A water coil hangs upright in a rack door between two long rails. This is the hinge-side rail. It must also stop air slipping past the fins' edge.

Datum: the fin block's upper end, room face and hinge-side edge. Sizes run along (x), back (y) and outward (z), in mm.
- Fins: x 0 to 1,637.6, y 0 to 82.5.
- Door: M6 bolts through the room face at z 16; x −32, 248, 528, 808, 1,088, 1,368, 1,567.6.
- End sheets: 4 mm rivets along z at x −12 and 1,649.6; y 27.5 and 55.
- Four supports: tongues 24 × 1.5, centred at y 41.2, starting at x 325.1 and every 328.1 after. Their ears take 4 mm rivets at the back, 12 further along, z 16.
- Pipe standoffs, 8.7 across: back, z 16; x 20, 563, 1,106, 1,649.
- Header caps, 24.6 across, reach z 4.2 at (x −42, y 68.7) and (x 1,679.6, y 13.7).
- Load: the filled coil, 410 N.
- 1,200 a year.

Everything fastens at the room face, the back or the fin edge, so the rail is a channel: its web lies on the fins and its 28 mm flanges point outward, where tools reach. I laser-cut it from 1.5 mm yellow-passivated galvanised steel and fold it. If one bolt took the whole 410 N, its hole would bear 410 / (6 × 1.5) = 46 MPa, which is low for steel.

The first door bolt sits 32 mm beyond the fins, so the rail runs on to 47 mm. A header cap stands in the way there, so beyond 25 mm only the front 40 mm of the channel remains. At the other end the rail stops 25 mm past the fins, 4.7 mm short of the second cap.

Bolt holes are 8 mm, which gives M6 bolts 1 mm all round. The tongue slots are 0.25 mm larger than the tongues, close enough to carry a push square to the face.

The part in CadQuery (millimetres):

```python
"""Bottom rail: the hinge-side rail, drawn with the coil lying on it.

The origin is the brief's datum, but z runs the other way: the finished rail's flanges point outward to -z.
"""

from math import cos, radians
import cadquery as cq

PITCH = 31.75
ROWS = 3
STAGGER = 30  # the middle row lies half a pitch higher
ROW_PITCH = PITCH * cos(radians(STAGGER))
DEPTH = ROWS * ROW_PITCH
FIN_PITCH = 2.54  # 10 fins an inch
FINS, BAY_PACKS = 32, 4  # fins in a pack, and packs that butt together in a bay
BAYS = 5
PACK = FINS * FIN_PITCH
BAY = BAY_PACKS * PACK
SHEET_T = 1.5
COLLAR_H = 1.5
TONGUE_W = 24
TONGUE_PLAY = 0.25
SUPPORT_X = [(i + 1) * BAY + i * (SHEET_T + COLLAR_H) for i in range(BAYS - 1)]
BAY_X = [0] + [x + SHEET_T + COLLAR_H for x in SUPPORT_X]
LENGTH = BAY_X[-1] + BAY
RAIL_H, RAIL_R, RAIL_CORNER = 28, 3, 3
RAIL_OVERHANG = 25
BOTTOM_OVERHANG = 47
BOTTOM_NOSE_W = 40  # the rest of the overhang is cut away for the return header
MOUNT_D, MOUNT_Z = 8, 16  # for the door's M6 bolts
MOUNT_FIRST = -32
MOUNT_PITCH = 280
MOUNT_END = 70
BOTTOM_MOUNTS = [MOUNT_FIRST + i * MOUNT_PITCH for i in range(6)] + [LENGTH - MOUNT_END]
RIVET_HOLE = 4.2
RIVET_X, RIVET_Z = 12, 16  # from a sheet's face, and from the fins
TAB_RIVET_Y = [ROW_PITCH, 2 * ROW_PITCH]
WEB_RIVETS = [(x, y) for x in (-RIVET_X, LENGTH + RIVET_X) for y in TAB_RIVET_Y]
EAR_RIVETS = [x + RIVET_X for x in SUPPORT_X]
STANDOFF_D = 8.7
CLIP_FIRST, CLIP_PITCH = 20, 543  # along the bottom rail
RETURN_CLIPS = [CLIP_FIRST + i * CLIP_PITCH for i in range(4)]


def channel(length, width, leg, radius):
    """A folded channel along x: its back on the XY plane, its legs toward +z."""
    outer = (
        cq.Workplane("XY")
        .box(length, width, leg, centered=False)
        .edges("|X and <Z")
        .fillet(radius + SHEET_T)
    )
    inner = (
        cq.Workplane("XY")
        .box(length, width - 2 * SHEET_T, leg, centered=False)
        .edges("|X and <Z")
        .fillet(radius)
        .translate((0, SHEET_T, SHEET_T))
    )
    return outer.cut(inner)


def rail(overhang, mounts, standoffs):
    """A channel along x with its flanges up: mounting holes in front, rivet holes in the web and at the back, slots for the supports."""
    web = cq.Workplane("XY")
    front = cq.Workplane("XZ")
    back = cq.Workplane("XZ", origin=(0, DEPTH, 0))
    notch = (
        cq.Workplane("XY")
        .box(overhang, DEPTH, RAIL_H, centered=False)
        .translate((-RAIL_OVERHANG - overhang, BOTTOM_NOSE_W, 0))
    )
    return (
        channel(overhang + LENGTH + RAIL_OVERHANG, DEPTH, RAIL_H, RAIL_R)
        .translate((-overhang, 0, 0))
        .cut(notch)
        .edges("|Y and >Z")
        .fillet(RAIL_CORNER)
        .copyWorkplane(front)
        .pushPoints([(x, MOUNT_Z) for x in mounts])
        .circle(MOUNT_D / 2)
        .cutBlind(-SHEET_T)
        .copyWorkplane(back)
        .pushPoints([(x, RIVET_Z) for x in EAR_RIVETS])
        .circle(RIVET_HOLE / 2)
        .cutBlind(SHEET_T)
        .copyWorkplane(web)
        .pushPoints(WEB_RIVETS)
        .circle(RIVET_HOLE / 2)
        .cutBlind(SHEET_T)
        .copyWorkplane(web)
        .pushPoints([(x + SHEET_T / 2, DEPTH / 2) for x in SUPPORT_X])
        .rect(SHEET_T + TONGUE_PLAY, TONGUE_W + TONGUE_PLAY)
        .cutBlind(SHEET_T)
        .copyWorkplane(back)
        .pushPoints([(x, RIVET_Z) for x in standoffs])
        .circle(STANDOFF_D / 2)
        .cutBlind(SHEET_T)
    )


result = rail(BOTTOM_OVERHANG, BOTTOM_MOUNTS, RETURN_CLIPS).mirror("XY")
```
